The drive on a router's left column needs a front wall for its cover. Give heights from the pinion's axis and widths outward from the column plate's inner face. The plate is 20 mm thick. Its front edge runs through these points (forward, height): 198, -7; 218, 30; 218, 175; 26, 419; 26, 439. The beam's underside is at 438. The edge has M5 threads 10 mm out, at heights 148, 296 and 429. At height 39, 12.5 mm out, it takes the M6 stud of a rubber buffer, 25 mm across, that stops the gantry. The cover's side sheet follows (out, height): 205, -7; 245, 30; 245, 175; 203, 217; 147, 217; 147, 437. The wall must keep wood dust out, survive knocks and come off with the side sheet. One per machine, 300 a year.

The wall lies on the column plate's front edge, so that edge gives its profile: one piece of 1.5 mm DC01 with three bends, laser-cut, folded, welded to the side sheet and only then powder coated. Because it runs from top to bottom without a joint, no seam faces the chips.

Its free edge follows the side sheet's line. The two are welded there, so neither needs a flange and the cover comes off whole. On the column side it starts 2 mm out from the plate's inner face, and at the top it ends 1 mm under the beam.

Three 5.5 mm holes take the M5 screws. A 6.6 mm hole lets the buffer's stud through, and the buffer then clamps the sheet against the plate's edge. In a crash most of the force goes into the 20 mm plate, and there the thin wall is only squeezed. The buffer reaches 5 mm past the plate's outer face, so about a seventh of its face presses on sheet with nothing behind it, which a hard crash may dent.

CAD program (FreeCAD, mm):

```python
"""Left cover front. The front (out -1) or rear wall of a column cover, which lies on the web's edge."""

import math
import FreeCAD as App
import Part
from FreeCAD import Vector

LEFT = -1
X = Vector(1, 0, 0)
CLEAR = {3: 3.4, 4: 4.5, 5: 5.5, 6: 6.6, 8: 9.0, 12: 13.5}
THIN = 1.5
Y_BUFFER_D = 25
WEB_T = 20
WEB_TOP = 419
FLANGE_T = 20
BEAM_SEAT = 1
COVER_TOP = WEB_TOP + FLANGE_T - BEAM_SEAT - 1
KNEE, CHIN, HEM = 175, 30, -7
COLUMN_FRONT = [(-198, HEM), (-218, CHIN), (-218, KNEE), (-26, WEB_TOP), (-26, COVER_TOP)]
COLUMN_OUTSIDE = [(147, COVER_TOP), (147, 217), (203, 217), (245, KNEE), (245, CHIN), (205, HEM), (WEB_T + 3, HEM)]
COVER_EDGE = 2
COVER_SCREW_WS, BUFFER_W = (148, 296), 39


def blank(points):
    """A prism that trims a folded sheet."""
    corners = [Vector(x, -400, z) for x, z in points]
    return Part.Face(Part.makePolygon(corners + corners[:1])).extrude(Vector(0, 800, 0))


def bend(centre, spoke, angle, inner, outer, width):
    """A bend about an axis along x; spoke runs from the axis to the start of the path's arc."""
    def at(f, radius):
        arm = App.Rotation(X, math.degrees(angle) * f).multVec(spoke)
        return centre + arm * (radius / spoke.Length) - X * width

    section = Part.Wire([
        Part.Arc(at(0, inner), at(0.5, inner), at(1, inner)).toShape(),
        Part.makeLine(at(1, inner), at(1, outer)),
        Part.Arc(at(1, outer), at(0.5, outer), at(0, outer)).toShape(),
        Part.makeLine(at(0, outer), at(0, inner)),
    ])
    return Part.Face(section).extrude(X * (width - COVER_EDGE))


def bend_trim(centre, spoke, angle, corner, width, target):
    """The waste beside a bend where the outline slopes from the corner to the target; its cut is square to the sheet."""
    u, w = target
    first, last = (0, 0.75) if w < corner.z else (1, 0.25)
    steps = 12
    rails = []
    for scale in (0.5, 3):
        points = []
        for i in range(steps + 1):
            f = first + (last - first) * i / steps
            arm = App.Rotation(X, math.degrees(angle) * f).multVec(spoke)
            z = centre.z + arm.z
            edge = width + (u - width) * (z - corner.z) / (w - corner.z)
            points.append(centre + arm * scale - X * edge)
        curve = Part.BSplineCurve()
        curve.interpolate(Points=points, Parameters=[i / steps for i in range(steps + 1)])
        rails.append(curve.toShape())
    return Part.makeRuledSurface(rails[0], rails[1]).extrude(X * -10)


def edge_point(profile, w, out):
    """The place at height w on an edge of a column; out is -1 on its front and 1 on its rear."""
    (v0, w0), (v1, w1) = next((a, b) for a, b in zip(profile, profile[1:]) if a[1] <= w <= b[1])
    normal = Vector(0, w1 - w0, v0 - v1) * out
    return Vector(0, v0 + (v1 - v0) * (w - w0) / (w1 - w0), w), normal.normalize()


def bore(u, w, d):
    point, normal = edge_point(profile, w, out)
    return Part.makeCylinder(d / 2, 3 * THIN, point + X * (side * u) - normal * THIN, normal)


side = LEFT
out = -1

profile = COLUMN_FRONT
shape = [(COVER_EDGE, HEM), (COVER_EDGE, profile[-1][1]), *COLUMN_OUTSIDE[:-1]]
within = blank([(side * u, w) for u, w in shape])

# The path is one face; the metal lies on its left, seen against x.
points = [Vector(0, v, w) for v, w in profile]
legs = [(b - a).normalize() for a, b in zip(points, points[1:])]
widths = [245, 245, 147]
slopes = [(205, HEM), (203, 217), None]

walls = []
flats = []
start = points[0]
for corner, a, b, width, slope in zip(points[1:], legs, legs[1:], widths, slopes):
    turn = 1 if a.cross(b).dot(X) > 0 else -1
    radius = 2 * THIN if turn > 0 else THIN
    angle = a.getAngle(b)
    back = radius * math.tan(angle / 2)
    end = corner - a * back
    flats.append((start, end, a))
    centre = end + X.cross(a) * (radius * turn)
    spoke = end - centre
    wall = bend(centre, spoke, angle * turn, THIN, 2 * THIN, width)
    if slope:
        wall = wall.cut(bend_trim(centre, spoke, angle * turn, corner, width, slope))
    walls.extend(wall.Solids)
    start = corner + b * back
flats.append((start, points[-1], legs[-1]))

for start, end, leg in flats:
    panel = Part.makeLine(start, end).extrude(X * -400).common(within)
    walls.extend(face.extrude(X.cross(leg) * THIN) for face in panel.Faces)

part = walls[0].multiFuse(walls[1:]).removeSplitter()

holes = [bore(WEB_T / 2, w, CLEAR[5]) for w in (*COVER_SCREW_WS, WEB_TOP + FLANGE_T / 2)]
# The buffers end flush with the web's inner face, clear of the rack.
holes.append(bore(Y_BUFFER_D / 2, BUFFER_W, CLEAR[6]))
for hole in holes:
    part = part.cut(hole)

result = part
Part.show(result)
```
